Six rollers lock a robot tool changer. Each needs a spring that draws it back towards the centre when the lock opens.

Zero is the spring's screw axis on the underside of the lock housing; "out" means away from the changer's centre. The M2.5 screw comes from below, inside a round pocket 13 mm across and 3.3 mm deep. A slot 10 mm wide with fully rounded ends, from 2.75 to 7.75 mm out, leads up to the roller.

The roller lies crosswise with its axis 24 mm up. It is 4.6 mm out when locked and moves 4 mm inward to open. Its middle is waisted to 7 mm diameter over a width of 5 mm. It weighs 32 g, and the changer may hang any way up.

Expect 300,000 strokes in grease at -35 to 80 °C. At 300 changers a year we need 1,800 springs.

The only way to the roller is a narrow slot from below, which suits a bent leaf. It is laser cut from 0.3 mm stainless spring steel 301 and bent once, with an inside radius of 1.2 mm, four times the thickness.

The 8 mm wide foot lies in the pocket under the M2.5 screw. A 25 mm finger rises through the slot and bears on the outer side of the waist. With the roller locked it leans 9° outward; it is drawn free, leaning 8° inward.

The finger tapers from 8 to 1.6 mm. It is about 4 mm wide where it enters the 5 mm waist; a straight 8 mm strip wouldn't go in. Over the 4 mm stroke, such a strip would also see 1.5 x 190,000 x 0.3 x 4 / 23² = 650 MPa at its root, and the taper lowers that.

The rate is about 190,000 x 8 x 0.3³ / (6 x 23³) = 0.56 N/mm. The stroke therefore adds over 2 N, against a roller weight of 0.3 N.

A leaf bent by 81°, to the lean it has under the locked roller, would have no force to return the roller. The bend is therefore 98°, so that the free finger leans 8° inward. To fit the leaf, the foot is tilted until the finger passes outside the waist, then pressed flat and screwed down. Locking then deflects it by about 23 x sin 17° = 6.7 mm, which gives 0.56 x 6.7 = 3.8 N; with the lock open, 2.7 mm and 1.5 N remain. The root sees 6 x 3.8 x 23 / (8 x 0.3²) = 730 MPa, so the 301 is full hard, which yields at about 965 MPa.

The model, in CadQuery:

```python
"""Roller spring, drawn free, in full-hard 301. The locked roller bends its finger outward.

The origin is on the screw axis at the underside of the foot, 0.3 mm below the lock housing; x points out and z up.
"""

from math import cos, radians, sin, tan
import cadquery as cq

PLAY = 0.05
RECESS_DEPTH = 11
CAVITY_AF = 80
ROLLER_D = 16
ROLLER_Z = 13
WAIST_D = 7
CAM_AF = CAVITY_AF - 2 * PLAY
CAM_Z = 3
CAM_BASE = 5.5
LOCK_ANGLE = 8
ROLLER_R = CAM_AF / 2 - (ROLLER_Z - CAM_Z - CAM_BASE) * tan(radians(LOCK_ANGLE)) + ROLLER_D / 2 / cos(radians(LOCK_ANGLE))
LEAF_T, LEAF_W, LEAF_HEEL, FOOT_R = 0.3, 8, 2.5, 42.75  # a tapered finger in each waist returns its roller
FINGER_TIP = 1.6
FINGER_L = 25
FINGER_R = 1.2
FINGER_LEAN = 9  # outward, with the roller locked
FINGER_PRELOAD = 17  # the free finger leans 8 degrees inward
FINGER_X = (ROLLER_R - FOOT_R + (WAIST_D / 2 - FINGER_R) / cos(radians(FINGER_LEAN))
            - (ROLLER_Z + RECESS_DEPTH - FINGER_R) * tan(radians(FINGER_LEAN)))
CLEAR = {2.5: 2.7, 3: 3.4, 4: 4.5, 5: 5.5, 6: 6.6}

lean = radians(FINGER_LEAN - FINGER_PRELOAD)
bend_r = FINGER_R + LEAF_T / 2
bend_x = FINGER_X + bend_r * cos(lean)
bend_z = LEAF_T + FINGER_R - bend_r * sin(lean)

path = (
    cq.Workplane("XZ")
    .moveTo(-LEAF_HEEL, LEAF_T / 2)
    .lineTo(FINGER_X, LEAF_T / 2)
    .tangentArcPoint((bend_x, bend_z), relative=False)
    .wire()
)
foot = (
    cq.Workplane("YZ", origin=(-LEAF_HEEL, 0, LEAF_T / 2))
    .rect(LEAF_W, LEAF_T)
    .sweep(path)
)

finger_plane = cq.Plane(
    origin=(bend_x, 0, bend_z),
    xDir=(sin(lean), 0, cos(lean)),
    normal=(-cos(lean), 0, sin(lean)),
)
finger = (
    cq.Workplane(finger_plane)
    .polyline([(0, -LEAF_W / 2), (FINGER_L, -FINGER_TIP / 2), (FINGER_L, FINGER_TIP / 2), (0, LEAF_W / 2)])
    .close()
    .extrude(LEAF_T / 2, both=True)
)

screw_hole = cq.Workplane("XY").circle(CLEAR[2.5] / 2).extrude(LEAF_T, both=True)

result = foot.union(finger).cut(screw_hole)
```
